A quadcopter's propeller shaft is driven through this wheel at 7,400 rpm. It takes 6.7 mN m steadily and 11 mN m for moments, and passes 0.7 N of lift upward into a ball bearing. With that bearing's lower face as datum, its inner ring is 4.2 mm across, and only this ring may be touched. The steel shaft has a knurl, 3.08 mm over its crests, from -4.8 to -0.8 mm, and a head 4.4 mm across whose upper face is at -4.8 mm. The pinion has 9 teeth of module 0.35, 20 degrees, shifted by +0.5, and lies from -4.2 to -0.4 mm on an axis 9.98 mm away. The ratio is 48 to 9. The wheel is pushed up into mesh with the pinion already in place. A boss stands 9.3 mm from the shaft's axis. 400,000 wheels are needed a year, to run dry.

Acetal runs dry against a plastic pinion and moulds to fine teeth. At peak the teeth carry 11 mN m / 8.4 mm = 1.3 N, so a face 2.2 mm wide is enough, and it lies wholly within the pinion's length.

The 48 teeth are shifted by -0.5 to match the pinion and keep the standard centre distance. The tips measure 17.2 mm across, which clears the boss by 0.7 mm. Their upper ends are bevelled, because the wheel enters the mesh from below.

The hub fills the space between the shaft's head and the bearing, and so carries the lift. Its nose is 4.1 mm across and touches the inner ring only. The 3.00 mm bore grips the knurl by 0.08 mm.

Six thin spokes join hub and rim. Three gates in a ring fill the wheel evenly, which keeps it round. They sit on lugs beside the hub, so their stubs stay off the shaft's head.

The model, in CadQuery:

```python
"""Gear wheel. The shaft's axis is z, and the bearing's lower face lies at z = 18 (SEAM), not at 0."""

import math
import cadquery as cq

SEAM = 18
DRAFT, LEAD_IN = 1.0, 0.3
MODULE = 0.35
WHEEL_TEETH = 48
SHIFT = 0.5
BACKLASH = 0.1
WHEEL_TIP = 1.05
WHEEL_ROOT = 1.25
PRESS = 0.08
SHAFT_FOOT = 13.2
KNURL_D = 3.08
HUB_NOSE_D = 4.1
WHEEL_Z = 14.4
WHEEL_W = 2.2
SPOKES = 6
GATE_LUGS, GATE_RING = 3, 3.2  # the wheel is fed through lugs beside its hub, clear of the shaft's head


def gear_outline(plane, teeth, shift, tip, depth, first):
    """Involute teeth at 20 degrees; the first one points this many degrees from +x."""
    pressure, pitch = math.radians(20), MODULE * teeth / 2
    base, root, outer = pitch * math.cos(pressure), pitch + MODULE * (shift - depth), pitch + MODULE * (shift + tip)

    def involute(r):
        a = math.acos(min(base / r, 1))
        return math.tan(a) - a

    def half(r):
        return (MODULE * (math.pi / 2 + 2 * shift * math.tan(pressure)) - BACKLASH / 2) / (2 * pitch) + involute(pitch) - involute(r)

    def polar(r, a):
        return (r * math.cos(a), r * math.sin(a))

    step = 2 * math.pi / teeth
    radii = (base, base + 0.4 * (outer - base), outer)
    outline = plane.moveTo(*polar(base, math.radians(first) - half(base)))
    for k in range(teeth):
        mid = math.radians(first) + k * step
        up, down = ([polar(r, mid + way * half(r)) for r in radii] for way in (-1, 1))
        outline = (
            outline.threePointArc(up[1], up[2])
            .lineTo(*down[2])
            .threePointArc(down[1], down[0])
            .lineTo(*polar(root, mid + half(base)))
            .lineTo(*polar(root, mid + step - half(base)))
            .lineTo(*polar(base, mid + step - half(base)))
        )
    return outline.close()


rim = MODULE * (WHEEL_TEETH / 2 - SHIFT - WHEEL_ROOT) - 1
tips = MODULE * (WHEEL_TEETH / 2 - SHIFT + WHEEL_TIP)
top = WHEEL_Z + WHEEL_W

wheel = (
    gear_outline(cq.Workplane("XY", origin=(0, 0, WHEEL_Z)), WHEEL_TEETH, -SHIFT, WHEEL_TIP, WHEEL_ROOT, 180 / WHEEL_TEETH)
    .moveTo(0, 0)
    .circle(rim)
    .extrude(WHEEL_W)
)

# the teeth's ends are bevelled, to slide into mesh
bevel = (
    cq.Workplane("XZ")
    .polyline([(tips - 2 * LEAD_IN, top), (tips + 2 * LEAD_IN, top - 2 * LEAD_IN), (tips + 2 * LEAD_IN, top)])
    .close()
    .revolve(360, (0, 0), (0, 1))
)
wheel = wheel.cut(bevel)

spokes = (
    cq.Workplane("XY", origin=(0, 0, WHEEL_Z))
    .polarArray(rim / 2 + 1, 0, 360, SPOKES)
    .rect(rim - 1.4, 1.1)
    .extrude(1.4)
)

# the hub, with a straight bore that has a lead-in at its mouth
bore = (KNURL_D - PRESS) / 2
hub = (
    cq.Workplane("XZ")
    .polyline([
        (bore + LEAD_IN * math.tan(math.radians(35)), SHAFT_FOOT),
        (2.55, SHAFT_FOOT),
        (2.7, WHEEL_Z),
        (2.65, SEAM - 0.5),
        (HUB_NOSE_D / 2, SEAM),
        (bore, SEAM),
        (bore, SHAFT_FOOT + LEAD_IN),
    ])
    .close()
    .revolve(360, (0, 0), (0, 1))
)
wheel = wheel.union(hub).union(spokes)

# each lug widens toward its root
lug_h = WHEEL_Z - SHAFT_FOOT
widening = 2 * lug_h * math.tan(math.radians(DRAFT))
lug = (
    cq.Workplane("XY", origin=(GATE_RING - 0.35, 0, SHAFT_FOOT))
    .rect(1.7, 1.0)
    .workplane(offset=lug_h)
    .rect(1.7 + widening, 1.0 + widening)
    .loft(ruled=True)
)
for k in range(GATE_LUGS):
    wheel = wheel.union(lug.rotate((0, 0, 0), (0, 0, 1), k * 360 / GATE_LUGS))

result = wheel
```
